The travel drive of a feed gantry runs through a long shaft made in two halves. Join them end to end; 150 a year.

- Both halves are 25 mm bright bar. Their ends stand 2 mm apart; the middle of that gap is the datum.
- Each half has an 8 mm hole straight through it, 20 mm from the datum. The two holes are parallel.
- Torque in service is up to 34 N m. If a chain jams, the motor can put in 450 N m.
- 25 r/min, reversing at every pass, so there should be no slack that wears.
- A pillow block hangs on one side. Its inner ring begins 45 mm from the datum; its foot begins at 41 mm, 23.5 mm above the axis. A guard lies 33 mm below the axis.
- It has to come apart with hand tools, in a dusty, damp house.

A plain sleeve with a spring pin through each shaft end suits the holes that are there. The pins are oversize and grip their holes, so reversing does not work them loose, and they drive out with a punch.

The sleeve is turned from C45 in one chucking, drilled and reamed to 25 mm, so both shaft ends share one true bore. It is 80 mm long, which ends 1 mm before the bearing's foot and 5 mm before its inner ring, and leaves 16 mm of steel beyond each pin hole.

The outside is 45 mm, 10 mm of wall, which stays 1 mm below the level of the foot and 10 mm clear of the guard. At 450 N m each side of a pin presses on the wall with 450,000 / 35 = 12.9 kN. Over 8 x 10 mm that is 161 MPa, about half of C45's yield.

The edges have 1 mm chamfers, which lead the shafts in.

The model, in CadQuery:

```python
"""Coupling."""

import cadquery as cq

SIDES = (-1, 1)
LEAD_IN = 1  # chamfer on the sleeve's edges, inside and out
SHAFT_D = 25
COUPLING_D, COUPLING_L, COUPLING_PIN_X = 45, 80, 20
PIN_D = 8

sleeve = (
    cq.Workplane("YZ")
    .workplane(offset=-COUPLING_L / 2)
    .circle(COUPLING_D / 2)
    .circle(SHAFT_D / 2)
    .extrude(COUPLING_L)
    .edges("%CIRCLE")
    .chamfer(LEAD_IN)
)

pins = (
    cq.Workplane("XY")
    .workplane(offset=-COUPLING_D)
    .pushPoints([(side * COUPLING_PIN_X, 0) for side in SIDES])
    .circle(PIN_D / 2)
    .extrude(2 * COUPLING_D)
)

result = sleeve.cut(pins)
```
